- One upright side of a flat-pack aquarium cabinet; the same piece must serve left and right.
- Load: half of an 800 N tank, 400 N downward, for years.
- Datum: inner face, mid-height, y = 0 at the cabinet's mid-depth, y to the rear.
- Plates above and below, 803 mm apart. From each stand two bolts for 15 mm furniture cams (cam axis 34 mm from the plate) at y = -64 and 96, and an 8 mm dowel, 20 mm long, at y = 16, all in the side's mid-plane.
- A front panel closes against the side's front edge at y = -133, with the same bolts at heights ±288 and a dowel at 0.
- Two rails butt against the inner face, centred on y = 134 and heights ±351.5. Each takes a bolt (6 mm thread, 11 mm long) at its centre and, 32 mm above and below, 8 mm dowels that enter the side by 10 mm.
- The plates end at y = 155. Damp room.
- 40,000 a year.

Every hole is placed symmetrically about mid-height, so the panel turned end for end becomes the other hand. That gives one drilling programme and no wrong piece in the carton.

It is moisture-resistant MDF, 803 x 285 x 16 mm, sawn, bored and lacquered. The load presses it with only 400 / (285 x 16) = 0.09 MPa. As a pin-ended column it would buckle at about 3.7 kN, even without the front panel's help. The thickness comes from the cams: their bores are 12.5 mm deep and leave 3.5 mm, so the outer face stays whole.

Six cam bores open on the inner face, 34 mm from the edges, each reached by an 8 mm passage for its bolt. The dowel holes in the edges are 21 mm deep, 1 mm more than the dowel needs. For the rails the inner face has two 5 mm bolt pilots and four dowel holes 10 mm deep. The rear edge stops 3 mm inside the plates.

The part in OpenSCAD (millimetres):

```openscad
// Side, drawn lying flat: x runs along its height from mid-height, and the inner face is up, at z = 0.

$fn = 96;

DEPTH = 310;
HEIGHT = 850;
BOARD = 16;
EDGE = 0.5;  // chamfer round both faces of each panel
FOOT_H = 15;
OVERHANG = 3;  // of the plates at the ends; at the rear too
SETBACK = 6;  // of the fronts, behind the plates' edge
RAIL_H = 100;  // two back rails
RAIL_INSET = 10;
UPRIGHT = HEIGHT - FOOT_H - 2 * BOARD;
FRONT_BACK = -DEPTH / 2 + SETBACK + BOARD;  // inner face of fronts and door
SIDE_REAR = DEPTH / 2 - OVERHANG;
RAIL_IN = SIDE_REAR - RAIL_INSET - BOARD;
RAIL_Z = (UPRIGHT - RAIL_H) / 2;
CAM_D = 15;
CAM_DEEP = 12.5;
CAM_EDGE = 34;
BOLT_PILOT = 5;
PASSAGE = 8;
DOWEL_D = 8;
DOWEL_L = 30;
DOWEL_IN = 10;
BORE_DEEP = 12.5;  // blind bores in a face
SIDE_CAMS = [-64, 96];  // along a side's ends
SIDE_DOWEL = 16;
FRONT_CAM = 288;
RAIL_DOWEL = 32;
BOTH = [-1, 1];
EPS = 0.01;

RAIL_MID = RAIL_IN + BOARD / 2;

bolts = [for (s = BOTH) [s * RAIL_Z, RAIL_MID]];
rail_dowels = [for (s = BOTH, t = BOTH) [s * RAIL_Z + t * RAIL_DOWEL, RAIL_MID]];
cams = concat(
    [for (s = BOTH, y = SIDE_CAMS) [s * (UPRIGHT / 2 - CAM_EDGE), y]],
    [for (s = BOTH) [s * FRONT_CAM, FRONT_BACK + CAM_EDGE]]
);

dowel_bore = DOWEL_L - DOWEL_IN + 1;

// board with both faces chamfered all round
module panel() {
    length = UPRIGHT;
    width = SIDE_REAR - FRONT_BACK;
    translate([-length / 2, FRONT_BACK, -BOARD])
        hull() {
            translate([0, 0, EDGE])
                cube([length, width, BOARD - 2 * EDGE]);
            translate([EDGE, EDGE, 0])
                cube([length - 2 * EDGE, width - 2 * EDGE, BOARD]);
        }
}

// blind bore, down from z = 0
module bore(d, deep) {
    translate([0, 0, -deep])
        cylinder(d = d, h = deep + EPS);
}

difference() {
    panel();

    // bores in the face
    for (p = bolts) translate(p) bore(BOLT_PILOT, BORE_DEEP);
    for (p = rail_dowels) translate(p) bore(DOWEL_D, DOWEL_IN);
    for (p = cams) translate(p) bore(CAM_D, CAM_DEEP);

    // bores in the two ends
    for (s = BOTH) {
        for (y = SIDE_CAMS)
            translate([s * UPRIGHT / 2, y, -BOARD / 2])
                rotate([0, s * 90, 0])
                    bore(PASSAGE, CAM_EDGE);
        translate([s * UPRIGHT / 2, SIDE_DOWEL, -BOARD / 2])
            rotate([0, s * 90, 0])
                bore(DOWEL_D, dowel_bore);
    }

    // bores in the front edge
    translate([0, FRONT_BACK, -BOARD / 2]) {
        for (s = BOTH)
            translate([s * FRONT_CAM, 0, 0])
                rotate([90, 0, 0])
                    bore(PASSAGE, CAM_EDGE);
        rotate([90, 0, 0])
            bore(DOWEL_D, dowel_bore);
    }
}
```
